Behind a 1U patch panel, this piece carries the cables and stiffens the face. Datum: x from the middle, y back from the panel's front, z up from its underside.

- Front: four M4 studs at x = ±55 and ±163, y = 16, on panel tongues 40 mm wide, top at z = 1, ending at y = 23. Nuts clamp it there.
- Rear: 3 mm pins at y = 54, z = 8.9, from x = ±212.2 out to the panel's sides at ±220.2.
- A 6 mm tie bar, 430.4 mm long, at y = 77.25, z = 12.75, held by an M3 countersunk screw at each end.
- Rack screw tips reach in at y = 42.5, down to z = 7.35.
- Jacks tilt in above z = 9 between x = ±215.
- The next unit lies 0.75 mm below.
- 30 N of cable, on bar or floor.
- A 4 mm hole for a bonding stud, right rear.
- It slides out rearwards with the nuts only loosened. 50,000 a year.

Sliding out past loosened nuts calls for open slots at the front and forward-facing hooks at the rear. The tray is one folding of 1.5 mm S355 from a progressive die. Soft steel could take a set at the lugs, which the loaded bar bends.

Four tongues step up 1 mm onto the panel's, so the floor stays flush with the underside. Each has a 4.6 mm slot with a funnel, and a tip turned up at 20° to ride onto its seat. The slot's end stops on the stud.

The walls are 7 mm high and pass under the screw tips. Each rises to a hook that rests on its pin but is free sideways, then to a round lug, 8.5 mm wide, countersunk for the bar's screw.

A flat floor would sag several millimetres. An 8 mm kerb along its rear edge brings that to roughly 0.5 mm by estimate, inside the 0.75 mm gap. The floor is cut away in front and behind to save weight.

CAD program (CadQuery, mm):

```python
"""Cable tray."""

from math import hypot, radians, sin, cos, tan
import cadquery as cq

SHEET = 1.0
BANK_X = 109.0
TRAY_W, TRAY_D, TRAY_H = 433.4, 71.5, 17.0
TRAY_SHEET, TRAY_BEND = 1.5, 1.5
TRAY_Y, LUG_W, TRAY_CORNER = 10.0, 8.5, 1.0
WALL_H = 7.0                                              # passes under the end jacks and the tips of the rack's screws
FLOOR_FRONT, FLOOR_REAR, ARM_W = 28.0, 64.0, 8.0          # the floor's edges, and the strip left along each wall
KERB_L, KERB_Y, KERB_H = 366.0, 69.0, 8.0                 # the turned-up rear edge stiffens the floor
SINK_D, SINK_HOLE = 5.9, 3.7                              # the sheet takes no deeper cone, so the heads stand 0.2 proud
STUD_D = 4.0
STUD_Y = 16.0
STUD_SPAN = 108.0
TONGUE_W, TONGUE_CORNER = 40.0, 2.0
JOGGLE_Y, TIP_Y, RAMP = 24.0, 12.5, 20.0                  # the tray's tongues step up one sheet, and their tips turn up
FORK_W, FUNNEL = 4.6, 4.0                                 # an open slot for each stud
PIN_D = 3.0
PIN_Y = 54.0
PIN_PLAY = 0.4
HOOK_Y, HOOK_L, HOOK_H, HOOK_LEAD = 48.5, 8.5, 14.5, 1.5
EARTH_X, EARTH_Y = 198.0, 56.0                            # a fifth stud, on a bare pad, takes a bonding lead
BANKS = (-BANK_X, BANK_X)
STUDS = [bank + side * STUD_SPAN / 2 for bank in BANKS for side in (-1, 1)]
TRAY_REAR = TRAY_Y + TRAY_D
BAR_L = TRAY_W - 2 * TRAY_SHEET
BAR_Y, BAR_Z = TRAY_REAR - LUG_W / 2, TRAY_H - LUG_W / 2
JAW_Z, THROAT_Y = WALL_H + PIN_PLAY + PIN_D, PIN_Y + PIN_D / 2 + 2 * PIN_PLAY
RIM = [(TRAY_Y, WALL_H - HOOK_LEAD), (TRAY_Y + 2 * HOOK_LEAD, WALL_H), (THROAT_Y, WALL_H), (THROAT_Y, JAW_Z),
       (HOOK_Y + 2 * HOOK_LEAD, JAW_Z), (HOOK_Y, JAW_Z + HOOK_LEAD), (HOOK_Y, HOOK_H), (HOOK_Y + HOOK_L, HOOK_H),
       (HOOK_Y + HOOK_L + HOOK_H - WALL_H, WALL_H), (TRAY_REAR - LUG_W, WALL_H)]
TONGUE = [(FLOOR_FRONT, 0), (JOGGLE_Y + SHEET / tan(radians(RAMP)), 0), (JOGGLE_Y, SHEET), (TIP_Y, SHEET),
          (TRAY_Y, SHEET + (TIP_Y - TRAY_Y) * tan(radians(RAMP)))]
ON_BASE = (True, False, False)

fold = TRAY_BEND + TRAY_SHEET


def angle(plane, root, edge, height):
    """Section of a folded angle, its foot on the x axis."""
    return (
        plane.moveTo(root, 0)
        .lineTo(edge - fold, 0)
        .tangentArcPoint((edge, fold), relative=False)
        .lineTo(edge, height)
        .lineTo(edge - TRAY_SHEET, height)
        .lineTo(edge - TRAY_SHEET, fold)
        .tangentArcPoint((edge - fold, TRAY_SHEET), relative=False)
        .lineTo(root, TRAY_SHEET)
        .close()
    )


def at(points):
    """Picks the edges centred on any of these (y, z) points."""
    return lambda edge: any(hypot(edge.Center().y - y, edge.Center().z - z) < 0.01 for y, z in points)


def tray_tongue():
    # The underside is the outside of the first and last bends, and the inside of the second
    lower = TONGUE[1:-1]
    upper = [(y + TRAY_SHEET * tan(radians(RAMP / 2)), z + TRAY_SHEET) for y, z in lower]
    tip_y, tip_z = TONGUE[-1]
    tip = (tip_y + TRAY_SHEET * sin(radians(RAMP)), tip_z + TRAY_SHEET * cos(radians(RAMP)))
    tongue = (
        cq.Workplane("YZ")
        .polyline([*TONGUE, tip, *reversed(upper), (FLOOR_FRONT, TRAY_SHEET)])
        .close()
        .extrude(TONGUE_W, both=True)
        .edges("|X").filter(at([lower[0], upper[1], lower[2]])).fillet(TRAY_BEND + TRAY_SHEET)
        .edges("|X").filter(at([upper[0], lower[1], upper[2]])).fillet(TRAY_BEND)
    )
    # Outline, with a funnel that leads the stud into its slot
    side, shoulder = TONGUE_W / 2, (TONGUE_W + 3 * TONGUE_CORNER) / 2
    outline = (
        cq.Workplane("XY")
        .polyline([(-side, TRAY_Y), (side, TRAY_Y), (side, FLOOR_FRONT), (shoulder, FLOOR_FRONT),
                   (shoulder, FLOOR_FRONT + 1), (-shoulder, FLOOR_FRONT + 1), (-shoulder, FLOOR_FRONT),
                   (-side, FLOOR_FRONT)])
        .close()
        .extrude(WALL_H)
        .edges("|Z").filter(lambda edge: abs(edge.Center().x) < side + 1).fillet(TONGUE_CORNER)
    )
    funnel = (
        cq.Workplane("XY", origin=(0, TRAY_Y, 0))
        .polyline([(-FORK_W / 2 - FUNNEL, 0), (FORK_W / 2 + FUNNEL, 0), (FORK_W / 2, FUNNEL), (-FORK_W / 2, FUNNEL)])
        .close()
        .extrude(WALL_H)
    )
    slot = (
        cq.Workplane("XY", origin=(0, TRAY_Y, 0))
        .slot2D(2 * (STUD_Y - TRAY_Y) + STUD_D, FORK_W, 90)
        .extrude(WALL_H)
    )
    return tongue.intersect(outline.cut(funnel).cut(slot))


# Floor, with its two bends; its edges are cut back between the arms
tray = (
    angle(cq.Workplane("XZ", origin=(0, TRAY_Y, 0)), 0, TRAY_W / 2, WALL_H)
    .extrude(-TRAY_D)
    .mirror("YZ", union=True)
)
plan = cq.Workplane("XY", origin=(0, TRAY_Y, 0)).box(TRAY_W, TRAY_D, fold, centered=ON_BASE)
for low, high in ((TRAY_Y, FLOOR_FRONT), (FLOOR_REAR, TRAY_REAR)):
    plan = plan.cut(
        cq.Workplane("XY", origin=(0, low, 0)).box(TRAY_W - 2 * ARM_W, high - low, fold, centered=ON_BASE)
    )
plan = (
    plan.edges("|Z").filter(lambda edge: abs(edge.Center().x) < BAR_L / 2).fillet(TONGUE_CORNER / 2)
    .union(
        cq.Workplane("XY", origin=(0, FLOOR_REAR, 0))
        .box(KERB_L, KERB_Y - fold - FLOOR_REAR, fold, centered=ON_BASE)
    )
    .edges("|Z")
    .filter(lambda edge: abs(edge.Center().x) < KERB_L / 2 + 1 and edge.Center().y < FLOOR_REAR + 1)
    .fillet(TRAY_CORNER)
    .cut(cq.Workplane("XY", origin=(EARTH_X, EARTH_Y, 0)).circle(STUD_D / 2).extrude(fold))
) if False else (
    plan.edges("|Z").filter(lambda edge: abs(edge.Center().x) < BAR_L / 2).fillet(TONGUE_CORNER)
    .union(
        cq.Workplane("XY", origin=(0, FLOOR_REAR, 0))
        .box(KERB_L, KERB_Y - fold - FLOOR_REAR, fold, centered=ON_BASE)
    )
    .edges("|Z")
    .filter(lambda edge: abs(edge.Center().x) < KERB_L / 2 + 1 and edge.Center().y < FLOOR_REAR + 1)
    .fillet(TRAY_CORNER)
    .cut(cq.Workplane("XY", origin=(EARTH_X, EARTH_Y, 0)).circle(STUD_D / 2).extrude(fold))
)
tray = tray.intersect(plan)

# Kerb
kerb = (
    angle(cq.Workplane("YZ"), FLOOR_REAR, KERB_Y, KERB_H)
    .extrude(KERB_L / 2, both=True)
    .edges("|Y and >Z").fillet(TONGUE_CORNER)
)
tray = tray.union(kerb)

# Tongues
tongue = tray_tongue()
for x in STUDS:
    tray = tray.union(tongue.translate((x, 0, 0)))

# Walls, each with a hook for the pin and a lug for the bar
wall = (
    cq.Workplane("YZ", origin=(BAR_L / 2, 0, 0))
    .moveTo(TRAY_Y, fold)
    .lineTo(TRAY_REAR, fold)
    .lineTo(TRAY_REAR, BAR_Z)
    .threePointArc((BAR_Y, TRAY_H), (TRAY_REAR - LUG_W, BAR_Z))
    .polyline(RIM[::-1], includeCurrent=True)
    .close()
    .extrude(TRAY_SHEET)
    .edges("|X").filter(at(RIM)).fillet(TRAY_CORNER)
)
tray = tray.union(wall).union(wall.mirror("YZ"))
tray = (
    tray.copyWorkplane(cq.Workplane("YZ", origin=(TRAY_W / 2, 0, 0)))
    .pushPoints([(BAR_Y, BAR_Z)])
    .cskHole(SINK_HOLE, SINK_D, 90, TRAY_SHEET)
    .copyWorkplane(cq.Workplane("ZY", origin=(-TRAY_W / 2, 0, 0)))
    .pushPoints([(BAR_Z, BAR_Y)])
    .cskHole(SINK_HOLE, SINK_D, 90, TRAY_SHEET)
)

result = tray
```
